The carrying handle of our pool cleaner is a hollow channel in the shell, open underneath. This part closes it, and the fingers hook round it.

Datum: x from the middle, y to the rear, z up. The shell offers:
- a front wall whose inner face passes y −20 at z 211 and leans back 31° from the vertical; its lower edge is at z 208.5, over an opening 186.6 wide
- four ribs at x ±20 and ±60, lower edges at z 222
- two bosses at x ±76, y 0, faces at z 224, cored for 3.5 mm thread-forming screws
- at the rear, the front wall of a finger well, which ends at z 226 between y 15.5 and 17.7

Keep everything above z 203 for the hand. The pull is 160 N towards the front, with wet hands. Sun and chlorinated water. 20,000 a year.

A wet hand pulling 160 N wants a round, stiff edge, and the sun wants ASA. The part is an injection-moulded tray, open at the top, with 2.5 mm walls, 186 mm wide and 40 mm from front to back.

Its lower rear edge has a 10 mm radius, where the fingers hook; the nose in front has 3 mm. The rear wall stands under the well's front wall with a 0.3 mm gap, and about 0.4 mm proud of it.

Four 1.6 mm ribs end at z 222 and meet the shell's ribs, which take the squeeze of the hand. Two bosses reach up to z 224, with the screw heads sunk in 8 mm wells, away from the fingers. If the screws alone carried the pull, each would press its seat with 80 N / (3.5 × 2.5 mm) = 9 MPa, which is low for ASA.

Above the nose, the front is cut back to clear the shell's sloping wall by 0.3 mm.

The model, in CadQuery:

```python
"""Handle grip. Closes the handle from below, round where the fingers hook. Above its lip it is cut back, to clear the shell's front wall."""

import math
import cadquery as cq

WALL = 2.5
RIB = 1.6
FINE = 0.6  # degrees, on ribs, bosses and bores
SEAM = 0.3  # gap between neighbouring mouldings
SIDES = (1, -1)
MEDIUM = (2.8, 3.9, 7.0)  # 3.5 mm
SHELL_RINGS = (
    [(45, -67, 112), (100, -67, 112), (136, -66, 112), (160, -54, 112), (169, -16, 112), (169, 60, 112), (167, 160, 112), (164, 262, 112), (163, 328, 112), (125, 346, 112), (45, 347, 112)],
    [(45, -49, 166), (100, -48.5, 166), (135, -47, 166), (156, -35, 166), (165, 0, 160), (165, 60, 148), (164, 160, 140), (162, 258, 140), (161, 322, 140), (123, 339, 140), (45, 340, 140)],
    [(45, -23, 211), (95, -23, 211), (125, -19, 211), (148, -5, 209), (158, 24, 202), (160.5, 70, 189), (161, 160, 170), (160, 252, 165), (158, 314, 165), (120, 331, 165), (45, 332, 165)],  # the crease over the wings
    [(45, 3, 254), (74, 3, 254), (94, 9, 254), (110, 26, 254), (126, 56, 254), (144, 98, 254), (152, 160, 254), (146, 215, 254), (139, 263, 254), (105, 280, 254), (45, 281, 254)],
)
WELL_Y = (16, 54)
WELL_Z = 226
LIP_X, LIP_Y, LIP_Z = 93, -22.6, (205, 208.5)  # the grip's rounded lip: half width, nose, underside and the shell's edge over it
LIP_SCREW, LIP_RIBS, LIP_RIB_Z = (76, 0, 224), (-60, -20, 20, 60), 222


def tan(degrees):
    return math.tan(math.radians(degrees))


def prism(plane, corners, reach, inset=0.0):
    """The outline through corners, moved inward by inset and drawn out to both sides of a plane."""
    profile = cq.Workplane(plane).polyline(corners).close()
    if inset:
        profile = profile.offset2D(-inset)
    return profile.extrude(reach, both=True)


def peg(d, start, end, at=(0, 0), draft=FINE):
    """A boss or core pin of diameter d at height start, narrowing towards end by the draft."""
    base, length = cq.Vector(*at, start), end - start
    if not draft:
        return cq.Solid.makeCylinder(d / 2, length, base)
    return cq.Solid.makeCone(d / 2, d / 2 - length * tan(draft), length, base)


def bspline(poles):
    """The uniform cubic B-spline with these poles, clamped at its ends, drawn through its knots."""

    def near_end(a, b, c):
        return a * (1 / 4) + b * (7 / 12) + c * (1 / 6)

    knots = [
        poles[0],
        near_end(poles[1], poles[2], poles[3]),
        *[(a + b * 4 + c) * (1 / 6) for a, b, c in zip(poles[2:-4], poles[3:-3], poles[4:-2])],
        near_end(poles[-2], poles[-3], poles[-4]),
        poles[-1],
    ]
    tangents = [(poles[1] - poles[0]) * 3, (poles[-1] - poles[-2]) * 3]
    return cq.Edge.makeSpline(knots, tangents=tangents, parameters=[float(i) for i in range(len(knots))], scale=False)


def ring(points, inset=0.0, lift=0.0):
    half = [(0, *points[0][1:]), *points, (0, *points[-1][1:])]
    moved = []
    for a, p, b in zip(half, half[1:], half[2:]):
        way = cq.Vector(p[0] - a[0], p[1] - a[1]).normalized() + cq.Vector(b[0] - p[0], b[1] - p[1]).normalized()
        moved.append(cq.Vector(*p) + cq.Vector(-way.y, way.x).normalized() * inset + cq.Vector(0, 0, lift))
    moved = [cq.Vector(0, moved[0].y, moved[0].z), *moved, cq.Vector(0, moved[-1].y, moved[-1].z)]
    return cq.Wire.assembleEdges([bspline(moved), bspline([cq.Vector(-p.x, p.y, p.z) for p in reversed(moved)])])


def white_skin(inset=0.0):
    """Front, wings, flanks and rear of the shell: it flows up to the crease and runs straight above it."""
    rings = [ring(points, inset, -0.3 * inset) for points in SHELL_RINGS]
    lofts = (cq.Solid.makeLoft(rings[:3]), cq.Solid.makeLoft(rings[2:], True))
    sides = [face for loft in lofts for face in loft.Faces() if face.geomType() != "PLANE"]
    ends = [cq.Face.makeFromWires(rings[0]), cq.Face.makeFromWires(rings[-1])]
    return cq.Solid.makeSolid(cq.Shell.makeShell([*sides, *ends])).fix()


def grip_body(inset=0.0):
    """The underside of the handle, from the lip back to the finger well, running on through the shell's front."""
    under, top = LIP_Z[0], WELL_Z - SEAM + inset
    section = (
        prism("YZ", [(LIP_Y + 0.7, top + 5), (LIP_Y, under), (WELL_Y[0] + 1.6, under), (WELL_Y[0] + 2.2, top + 5)], 100, inset)
        .edges("|X").edges("<Z").edges("<Y").fillet(3 - inset)
        .edges("|X").edges("<Z").edges(">Y").fillet(10 - inset)
    )
    front = (
        prism("XZ", [(LIP_X - 0.2, under), (LIP_X + 0.2, top + inset), (-LIP_X - 0.2, top + inset), (-LIP_X + 0.2, under)], 50, inset)
        .edges("|Y").edges("<Z").fillet(3 - inset)
    )
    return section.intersect(front)


x, y, seat = LIP_SCREW
grip = grip_body().cut(grip_body(WALL))

# ribs across the grip, grown into its walls
rib_y = (-25, WELL_Y[0] + 1)
ribs = (
    cq.Workplane("XY", origin=(0, sum(rib_y) / 2, LIP_Z[0]))
    .pushPoints([(u, 0) for u in LIP_RIBS])
    .rect(RIB, rib_y[1] - rib_y[0])
    .extrude(LIP_RIB_Z - LIP_Z[0], taper=FINE)
    .intersect(grip_body(WALL / 2))
)
grip = grip.union(ribs)

# screw bosses, bored from below
for s in SIDES:
    grip = (
        grip.union(peg(12.4, LIP_Z[0] + 1, seat, (s * x, y)))
        .cut(peg(8, LIP_Z[0], seat - WALL, (s * x, y)))
        .cut(peg(MEDIUM[1], seat - WALL, seat, (s * x, y), 0))
    )

# room for the shell's front wall above the lip
clearance = (
    cq.Workplane("XY", origin=(0, -20, LIP_Z[1] - SEAM))
    .box(200, 40, 230 - (LIP_Z[1] - SEAM), centered=(True, True, False))
    .cut(white_skin(WALL + SEAM))
)
result = grip.cut(clearance)
```
